Two upright coils stand side by side in a regulator and work in parallel. At each end, one conductor must join their tails and bring the current out to a cable: 15,000 / 220 = 68 A, continuous, at up to 40 °C around the cabinet.

Datum: midway between the coils' axes, level with the coil's end face. "Out" is square to the plane of the axes; "up" is away from the coil.

- The tails are copper strip, 8 wide and 2 thick, with their upper faces at the datum's level. They slant in from both sides and meet in the middle, 1 to 18 mm out. They are brazed.
- An insulator's end face stands 88 mm out, with an M8 thread 80 mm up. The cable's lug goes on the same bolt.
- An earthed steel flange reaches 79 mm out, from 40 mm up. Keep 5.5 mm from it.
- Moving brush holders pass 12 mm to either side of the middle, at nearly the same voltage.

Annual quantity 600.

One bent strip of copper does the joining and the leading out. It is ETP, 16 × 3 mm, laser cut, tumbled and bent once; it stays untinned because it is brazed.

The section is 48 mm², so 68 A makes 1.4 A/mm². Beside the 9 mm bolt hole 21 mm² remain, still only 3.2 A/mm².

The level leg starts at the middle plane and covers the whole slanting overlap of both tails, about 68 mm² each. It runs 91 mm out, below the earthed flange. The upright leg then lies flat on the insulator, and its inner face passes the flange's edge at 88 − 79 = 9 mm, where 5.5 is asked.

The width of 16 mm leaves 4 mm to the brush holders on each side. That is enough at nearly equal voltage.

The hole is 80 mm up, with 7.5 mm of copper above its edge. The inside bend radius equals the thickness, 3 mm. The strap is symmetrical about its middle, so the same piece turned over serves the other end of the coils.

The part in build123d (millimetres):

```python
"""Coil strap."""

from functools import cache
from itertools import pairwise
from build123d import *

RIGHT, LEFT, REAR, FRONT, UP, DOWN = (Vector(v) for v in ((1, 0, 0), (-1, 0, 0), (0, 1, 0), (0, -1, 0), (0, 0, 1), (0, 0, -1)))
ORIGIN = [(0, 0, 0)]
CLEAR = {3: 3.4, 4: 4.5, 5: 5.5, 6: 6.6, 8: 9, 10: 11, 12: 13.5}
LINER = 1  # pressboard between yoke and clamp
REG_CHANNEL = (80, 35, 4)
REG_WINDOW = 480
REG_STEPS = ((86, 40), (68, 68), (40, 86))  # packets of a limb: width, stack
REG_STACK = REG_STEPS[-1][1]
REG_WEB_Y = REG_STACK / 2 + LINER
REG_CLAMP_Z = (REG_WINDOW + REG_CHANNEL[0]) / 2
COIL_H = 400
STRAP_W, STRAP_T = 16, 3
POST_H = 40


def at(point, z=UP, x=None):
    """The place of a piece whose own z and x axes point these ways."""
    return Location(Plane(origin=point, x_dir=x if x is not None else REAR if abs(z.X) > 0.5 else RIGHT, z_dir=z))


def boss(d, length, points=ORIGIN, way=UP, mode=Mode.ADD):
    """A cylinder from each point."""
    with Locations(*[at(p, way) for p in points]):
        Cylinder(d / 2, length, align=(Align.CENTER, Align.CENTER, Align.MIN), mode=mode)


def drill(d, depth, points=ORIGIN, way=UP):
    boss(d, depth, points, way, Mode.SUBTRACT)


def bent(points, t):
    """Section of a sheet that lies to the left of the line through these corners, bent with an inside radius of t."""
    face = [Vector(p) for p in points]
    ways = [(b - a).normalized() for a, b in pairwise(face)]
    left = [Vector(-way.Y, way.X) for way in ways]
    back = [p + (a + b) * (t / (1 + a.dot(b))) for p, a, b in zip(face, [left[0], *left], [*left, left[-1]])]
    with BuildSketch() as section:
        Polygon(*face, *reversed(back), align=None)
        for p, q, (a, b) in zip(face[1:], back[1:], pairwise(ways)):
            outside, inside = (p, q) if a.cross(b).Z > 0 else (q, p)
            fillet(section.vertices().sort_by_distance(outside)[0], 2 * t)
            fillet(section.vertices().sort_by_distance(inside)[0], t)
    return section.sketch


@cache
def make_coil_strap():
    """Brazed on the tails of both coils; it runs out to an insulator on the clamp."""
    y, z = REG_WEB_Y + REG_CHANNEL[2] + POST_H + STRAP_T, REG_CLAMP_Z - COIL_H / 2
    with BuildPart() as strap:
        extrude(Plane.YZ * bent([(0, 0), (y, 0), (y, z + 12)], STRAP_T), amount=STRAP_W / 2, both=True)
        drill(CLEAR[8], STRAP_T, [(0, y, z)], FRONT)
    return strap.part


result = make_coil_strap()
```
